A robot's elbow turns through 268° and must then meet something solid about a degree later, at either end. The part sits on the reducer's flange, round a body of 145 mm radius, where M12 screws stand every 15° on a 322 mm circle; the other arm carries a lug 26° wide, from 152 to 182 mm radius, that reaches down to 18 mm above the flange, and that arm's own face lies 38 mm above it. Polyurethane pads 33 x 32 x 10 mm go between stop and lug. Contact comes at jogging speed, about 10 J, but the drive may then push on with its peak of 7800 Nm, or 47 kN here. A 6 mm zeroing pin, 16 mm long, is needed at 165 mm radius, 15° from the middle. Yearly need: 300.

One block can end both directions. Of the full circle, 268° are travel, 26° the lug, about 7° the two pads and 2° the overrun, which leaves 57°; the block spans 56°.

It is 34 mm high, so it overlaps the lug by 16 mm and clears the arm above by 4. From 147 to 182 mm radius it passes the reducer's body and gives each pad a full seat.

Four of the reducer's own screws, in longer form, hold it. Clamped with roughly 55 kN each, they resist about 4 × 55 × 0.15 = 33 kN by friction. At 47 kN the block slips a little until the screws bear in their holes, with 47 kN / (4 × 84 mm²) = 140 MPa of shear. Their heads are sunk, since the arm sweeps just above.

That slip also carries the zeroing pin along. The 13.5 mm holes let the block shift by up to 1.5 mm, or half a degree. After such a push the elbow's zero must therefore be set from a measured pose of the arm, not from the pin.

The curved sides, counterbores and pin hole are milled from an S355 block. The pads take the impact, so the block needs no hardening; it is only blackened.

CAD program (CadQuery, mm):

```python
"""A3 stop."""

import math
import cadquery as cq

ELBOW_GEAR = dict(circle=322, screw=12)
A3_STOP = dict(inner=147, outer=182, span=(-28, 28), t=34, head=21)
NOTCH_PIN = dict(d=6, hole=18)
A3_GAUGE = dict(r=165, notch=-15)
CLEAR = {12: 13.5}
SINK = {12: 19}


def polar(r, angle):
    return r * math.cos(math.radians(angle)), r * math.sin(math.radians(angle))


def ring(count, circle, start=0):
    return [polar(circle / 2, start + 360 * k / count) for k in range(count)]


ELBOW_RING = ring(24, ELBOW_GEAR["circle"], 7.5)
A3_STOP_RING = ELBOW_RING[-2:] + ELBOW_RING[:2]
stop = A3_STOP
m = ELBOW_GEAR["screw"]
inner, outer = stop["inner"], stop["outer"]
start, end = stop["span"]
middle = (start + end) / 2

result = (
    cq.Workplane("XY")
    .moveTo(*polar(outer, start))
    .threePointArc(polar(outer, middle), polar(outer, end))
    .lineTo(*polar(inner, end))
    .threePointArc(polar(inner, middle), polar(inner, start))
    .close()
    .extrude(stop["t"])
    # Clearance holes, counterbored down to where the head bears.
    .faces(">Z")
    .workplane(origin=(0, 0, 0))
    .pushPoints(A3_STOP_RING)
    .cboreHole(CLEAR[m], SINK[m], stop["t"] - stop["head"])
    .faces(">Z")
    .workplane(origin=(0, 0, 0))
    .pushPoints([polar(A3_GAUGE["r"], A3_GAUGE["notch"])])
    .hole(NOTCH_PIN["d"], NOTCH_PIN["hole"])
)
```
